- Eight of these hold a formed ABS shell, 3 mm thick, on a 12 mm aluminium plate. The shell must come off for service.
- Datum: the screw's axis, at the plate's front face.
- The plate has a 4.2 mm hole for each; the screw comes from behind, 3.5 × 22, self-tapping.
- The shell's inner wall is 13.1 from the axis at the plate, and leans toward the axis by 3 degrees as it leaves the plate.
- Somebody may pull at the shell with 200 N in all.
- Electronics lie nearby, so keep within 8 mm of the axis on the inner side and 25 mm of the plate.
- 320 a year.

The block stays on the shell for good, and the screw is what opens. ABS on ABS glues best, so the block is the shell's own material.

Its outer face must follow the wall. A square block would touch along one edge only, so this face slopes by the same 3 degrees, from 13.0 at the plate to 12.1 at its far end, and leaves 0.1 for glue. The bond is 14 × 18 = 252 mm². With 25 N on each block that is 0.1 MPa.

Past the plate, 10 mm of the screw remains. A 2.8 mm hole, 14 deep, gives it thread and room for chips. The inner side ends 5 from the axis, which leaves 3.6 mm of wall beside the hole.

At this number a mould doesn't pay. The pieces are milled and drilled.

The model, in build123d:

```python
"""Shell block."""

import math
from functools import cache
from build123d import *

CABINET_DEEP = 105
CABINET_WALL = 3
CABINET_DRAFT = 3
CHASSIS_T = 12
SHELL_BLOCK, SHELL_SCREW_IN = (14, 18), 14  # width and depth of the glued blocks; their screws' distance from the wall's outer face at its nominal size, without draft
PX = (1, 0, 0)
PY = (0, 1, 0)
PZ = (0, 0, 1)
NZ = (0, 0, -1)
BELOW = (Align.CENTER, Align.CENTER, Align.MAX)
CUT = Mode.SUBTRACT


def facing(points, way):
    """A place at each point, with its Z along way."""
    return [Plane(p, z_dir=way).location for p in points]


def holes(points, way, d, depth, head=0, sink=0):
    """Holes into the face that looks along way. With head: countersunk, or counterbored by sink."""
    with Locations(*facing(points, way)):
        Cylinder(d / 2, depth, align=BELOW, mode=CUT)
        if sink:
            Cylinder(head / 2, sink, align=BELOW, mode=CUT)
        elif head:
            Cone(d / 2, head / 2, (head - d) / 2, align=BELOW, mode=CUT)


def outline(corners):
    """A polygon of (u, v) or (u, v, corner radius)."""
    with BuildSketch() as shape:
        Polygon(*[c[:2] for c in corners], align=None)
        for u, v, r in (c for c in corners if len(c) > 2 and c[2]):
            fillet(shape.vertices().sort_by_distance((u, v, 0))[0], r)
    return shape.sketch


def across(axis, at):
    """The plane square to an axis; a sketch on it is drawn in the two other axes, in their order."""
    return {"x": Plane.YZ.offset(at), "y": Plane.XZ.offset(-at), "z": Plane.XY.offset(at)}[axis]


def prism(axis, sketch, span, mode=Mode.ADD):
    extrude(across(axis, span[0]) * sketch, amount=abs(span[1] - span[0]), dir=Vector({"x": PX, "y": PY, "z": PZ}[axis]) * math.copysign(1, span[1] - span[0]), mode=mode)


def drafted(y):
    """How far the shell's walls stand out from their nominal size."""
    return (y + CABINET_DEEP / 2) * math.tan(math.radians(CABINET_DRAFT))


@cache
def make_shell_block():  # origin: on its screw, at the chassis; it is glued to the shell's wall
    width, deep = SHELL_BLOCK
    wall = lambda z: SHELL_SCREW_IN - CABINET_WALL + drafted(-CHASSIS_T - z) - 0.1
    with BuildPart() as piece:
        prism("y", outline([(-5, 0), (wall(0), 0), (wall(deep), deep), (-5, deep, 4)]), (-width / 2, width / 2))
        holes([(0, 0, 0)], NZ, 2.8, 14)
    return piece.part


result = make_shell_block()
```
